Each end of a 60 A, 600 V cartridge fuse needs a holder that carries its current, lets it be pulled out by hand toward the front, and stops it from sliding endways. The fuse's end cap is 27 mm across and 15.9 mm long; its axis lies 21 mm above the flat copper strap that the holder is bolted to with one M5 screw, and the fuse's end may come no further than 11 mm from the bolt's axis. Moulded ribs, 22 mm apart, rise 5 mm above the strap on both sides and should keep the holder from turning. Indoors, continuous duty, 12,000 a year.

A single U of beryllium copper strip, 1.2 mm thick and 14 mm wide, both grips the cap and conducts, with no separate spring. Two legs give 2 x 14 x 1.2 = 33.6 mm², or 1.8 A/mm². At 12,000 a year it is blanked and formed on a multi-slide, then tin plated.

The legs lean outward from the base, then follow the cap's curve for about 30 degrees on each side at its axis height. Above that they close to about 24.2 mm, less than the cap's 27, so the fuse snaps in and stays. The tips flare outward to guide it.

The empty clip is 26 mm across at axis height. At 27 mm, just the cap's size, its legs would not press on the cap and the joint would overheat, so each leg leans inward from there by 1.3 degrees. The cap then spreads each leg by 0.5 mm, for a force of roughly 30 to 45 N, and snapping it in stresses the strip to at most about 530 MPa, so it is of a temper that yields at 700 MPa.

A 10 mm wide tongue, bent up from the same base to 16 mm, is the end stop, with its face 11 mm from the bolt.

Near the base the legs are just under 22 mm across, so they fit between the ribs. One 5.5 mm hole takes the bolt.

The part in FreeCAD (millimetres):

```python
"""Fuse clip."""

import FreeCAD as App
import Part
from FreeCAD import Vector
from math import cos, radians, sin, tan

CONTACT_T = 1.2
CLIP_W = 14
CLIP_STOP = 11
CLIP_LEAN = 1.3  # degrees that each leg leans in, so that the cap spreads it by 0.5
FUSE_D = 27
FUSE_H = 21


def polar(r, angle, about=(0, 0)):
    return about[0] + r * cos(radians(angle)), about[1] + r * sin(radians(angle))


def strip(path, t, r, normal):
    """The section of a bent strip about its middle line, on the plane across normal; r: the inside radius of each bend."""
    sides, starts, ends = [], [], []
    for offset in (t / 2, -t / 2):
        edges = []
        at, *corners = path
        last = at + normal.cross((corners[0] - at).normalize()) * offset
        starts.append(last)
        for corner, onward, inside in zip(corners, corners[1:], r):
            into, out = (corner - at).normalize(), (onward - corner).normalize()
            half_bend = into.getAngle(out) / 2
            setback = (inside + t / 2) * tan(half_bend)
            inward = (out - into).normalize()
            centre = corner + inward * ((inside + t / 2) / cos(half_bend))
            at = corner + out * setback
            a = corner - into * setback + normal.cross(into) * offset
            b = at + normal.cross(out) * offset
            edges.append(Part.makeLine(last, a))
            edges.append(Part.Arc(a, centre - inward * (a - centre).Length, b).toShape())
            last = b
        end = corners[-1] + normal.cross((corners[-1] - at).normalize()) * offset
        edges.append(Part.makeLine(last, end))
        ends.append(end)
        sides.append(edges)
    left, right = sides
    return Part.Face(Part.Wire(left + [Part.makeLine(*ends)] + right[::-1] + [Part.makeLine(*starts)]))


def flange(at, wide, high, t, r):
    """A flange that turns up from a sheet on z = 0; its bend begins at x = `at` and runs out along x."""
    path = [(at - 1, t / 2), (at + r + t / 2, t / 2), (at + r + t / 2, high)]
    section = strip([Vector(x, -wide / 2, z) for x, z in path], t, [r], Vector(0, 1, 0))
    return section.extrude(Vector(0, wide, 0))


def contact(half, wide, radii):
    """A sprung U of strip on its bolt; half: its middle line from the web to one tip."""
    path = [(-v, w) for v, w in half[::-1]] + half
    section = strip([Vector(-wide / 2, v, w) for v, w in path], CONTACT_T, radii[::-1] + radii, Vector(1, 0, 0))
    clip = section.extrude(Vector(wide, 0, 0))
    return clip.cut(Part.makeCylinder(2.75, CONTACT_T + 2, Vector(0, 0, -1)))


t, r, wrap = CONTACT_T, 2 * CONTACT_T, 15
side = (FUSE_D + t) / 2 / cos(radians(wrap))  # here a leg would only touch the cap
foot = side - (FUSE_H - t / 2) * tan(radians(wrap))
side = foot + (FUSE_H - t / 2) * tan(radians(wrap - CLIP_LEAN))
neck = polar(5.8, 90 + wrap + CLIP_LEAN, (side, FUSE_H))
clip = contact([(foot, t / 2), (side, FUSE_H), neck, polar(4.5, 60, neck)], CLIP_W, [r, FUSE_D / 2, r])
clip = clip.fuse(flange(CLIP_STOP - 1.5 * r, 10, 16, t, 1.5 * r))  # the fuse's end stop

result = clip.removeSplitter()
Part.show(result)
```
